- Joins a robot's elbow housing to its forearm tube, and lets three leads of up to 3 mm pass inside.
- Datum: z = 0 is 1 mm outside the housing's mouth; z runs toward the tube.
- Housing: 160 mm outside, with at least 148 mm clear inside, narrowing to 144 mm at its seat. The seat is a flange at z = −61, bored to 115 mm, with twelve M5 screws on 132 mm at 15° and every 30°. They come from behind and reach 11 mm in. A 5 mm dowel sits at 9° on the same circle, seen from behind.
- Tube: 95 mm outside, bored to 88 mm over its first 46 mm; it starts at z = 82. Twelve M4 screws enter radially, 10 mm from its end, at 15° and every 30°, in line with the M5 screws.
- Bending: 480 Nm peak at the elbow.
- Indoors. One per arm, 120 arms a year.

The seat lies 60 mm inside the housing, and the tube starts 83 mm outside it. One piece has to span both, without a heavy core.

A hollow A356 sand casting does this; turned from bar, a 160 mm blank would mostly become chips. All mating diameters are turned afterwards.

- **Seat end:** a 114.92 mm pilot, 6 mm long, centres the part. The M5 threads are 13 mm deep, 2 mm more than the screws reach.
- **Collar:** 144 mm across, with a 7 mm wall, clear of the housing's 148 mm.
- **Outside:** the flare starts at the housing's 160 mm and runs down to the tube's 95 mm, so no step catches film. The 1 mm gap at the housing's mouth would still catch dust; it needs a bead of sealant once the M5 screws are tight. A 12 mm straight land serves for chucking.
- **Spigot:** 87.9 mm across and 45 mm long, with 0.1 mm for adhesive. Bored to 75 mm, it sees 480 Nm / 31.3 cm³ = 15 MPa, or about 19 MPa across the screw holes.

The part in CadQuery (millimetres):

```python
"""Forearm root."""

from math import radians, tan
import cadquery as cq

PITCH = {3: 0.5, 4: 0.7, 5: 0.8, 6: 1, 8: 1.25, 10: 1.5, 12: 1.75, 16: 2}
TAP_DRILL = {3: 2.5, 4: 3.3, 5: 4.2, 6: 5, 8: 6.8, 10: 8.5, 12: 10.2, 16: 14}
WIDE_FIT = 0.08  # play of the pilot, taken off its diameter
BOND = 0.1  # play of a bonded seat
LEAD = 0.5  # lead-in chamfer
FORE_D = 95
SPIGOT_L, SPIGOT_WALL, SEAT_WALL = 45, 6.5, 3.5  # a tube's ends are bored to this wall
TUBE_SCREW_AT = 10
TUBE_SCREWS = 12
FORE_ROOT_L = 82


class Joint:
    """One size of joint. z runs from the face of the link that it turns toward its cap; x points along the branch."""

    def __init__(self, d, rib, gear_d, out, mount, ring, dowel):
        self.d = d  # housing
        self.rib = rib  # faces of the inner flange
        self.gear_d = gear_d
        self.out = out  # output bolt circle, thread, count
        self.mount = mount  # circle of the housing screws, their dowel and the keeper screws
        self.ring = ring  # circular spline: diameter, bolt circle, thread
        self.dowel = dowel

    r = property(lambda s: s.d / 2)
    half_pitch = property(lambda s: 180 / s.out[2])
    dowel_angle = property(lambda s: 0.6 * s.half_pitch)  # the motor case's dowel stands between an access hole and a screw


ELBOW = Joint(d=160, rib=(61, 70), gear_d=142, out=(132, 5, 12), mount=132, ring=(115, 100, 5), dowel=(5, 14))


def drilled(d, depth, blind=False):
    """A hole that runs down from its location; a blind one ends in the drill's point."""
    point = d / 2 / tan(radians(59)) if blind else 0
    return (
        cq.Workplane("XZ")
        .polyline([(0, 0), (d / 2, 0), (d / 2, -depth), (0, -depth - point)])
        .close()
        .revolve(360, (0, 0), (0, 1))
    )


def tapped(size, depth):
    """A blind thread, drilled three pitches deeper."""
    return drilled(size, depth).union(drilled(TAP_DRILL[size], depth + 3 * PITCH[size], blind=True))


def flare(wide, land, narrow, length, hollow, inset=0):
    """Three points of the arc from a housing's diameter down to a tube's."""
    return [(wide / 2 - inset, land), ((wide + narrow) / 4 - hollow - inset, (land + length) / 2), (narrow / 2 - inset, length)]


def spigot(tube, z):
    """Outside and bore of the spigot that is bonded into a link tube."""
    r = tube / 2 - SEAT_WALL
    return r - BOND / 2, r - SPIGOT_WALL, z + SPIGOT_L


def adapter_section(before, arc, after):
    return (
        cq.Workplane("XZ")
        .moveTo(*arc[0])
        .threePointArc(arc[1], arc[2])
        .polyline([*after, *before], includeCurrent=True)
        .close()
    )


LAND = 12  # the straight part of an adapter, by which it is chucked
FLARE = (ELBOW.d, LAND, FORE_D, FORE_ROOT_L, 3)
FORE_COLLAR, FORE_BORE, FORE_NOSE = 144, 102, 6  # the forearm root inside the elbow housing


def fore_root_room():
    _, bore, end = spigot(FORE_D, FORE_ROOT_L)
    wide, middle, _ = flare(*FLARE, inset=10)
    seat = -ELBOW.rib[0]
    return adapter_section(
        [(0, end), (0, seat - FORE_NOSE), (FORE_BORE / 2, seat - FORE_NOSE), (FORE_BORE / 2, seat + 10), (FORE_COLLAR / 2 - 7, seat + 26)],
        [(FORE_COLLAR / 2 - 7, wide[1] + 3), middle, (bore, FORE_ROOT_L - 3)],
        [(bore, end)],
    ).revolve(360, (0, 0), (0, 1))


s = ELBOW
outside, _, end = spigot(FORE_D, FORE_ROOT_L)
seat, pilot = -s.rib[0], (s.ring[0] - WIDE_FIT) / 2

piece = adapter_section(
    [(0, end), (0, seat - FORE_NOSE), (pilot - LEAD, seat - FORE_NOSE), (pilot, seat - FORE_NOSE + LEAD), (pilot, seat), (s.gear_d / 2, seat),
     (s.gear_d / 2, seat + 4), (FORE_COLLAR / 2, seat + 6), (FORE_COLLAR / 2, 0), (s.r - LEAD, 0), (s.r, LEAD)],
    flare(*FLARE),
    [(outside, FORE_ROOT_L), (outside, end - 1), (outside - 1, end)],
).revolve(360, (0, 0), (0, 1))
piece = piece.cut(fore_root_room())

seat_plane = cq.Plane(origin=(0, 0, seat), xDir=(1, 0, 0), normal=(0, 0, -1))
thread = tapped(s.out[1], 13).val()
threads = (
    cq.Workplane(seat_plane)
    .polarArray(s.mount / 2, s.half_pitch, 360, s.out[2])
    .eachpoint(lambda loc: thread.moved(loc), True)
)
dowel = drilled(s.dowel[0], 9, blind=True).val()
dowels = (
    cq.Workplane(seat_plane)
    .polarArray(s.mount / 2, s.dowel_angle, 360, 1)
    .eachpoint(lambda loc: dowel.moved(loc), True)
)
screw = drilled(4, SPIGOT_WALL + 1).rotate((0, 0, 0), (0, 1, 0), 90).val()
tube_screws = (
    cq.Workplane("XY", origin=(0, 0, FORE_ROOT_L + TUBE_SCREW_AT))
    .polarArray(outside, 180 / TUBE_SCREWS, 360, TUBE_SCREWS)
    .eachpoint(lambda loc: screw.moved(loc), True)
)

result = piece.cut(threads).cut(dowels).cut(tube_screws)
```
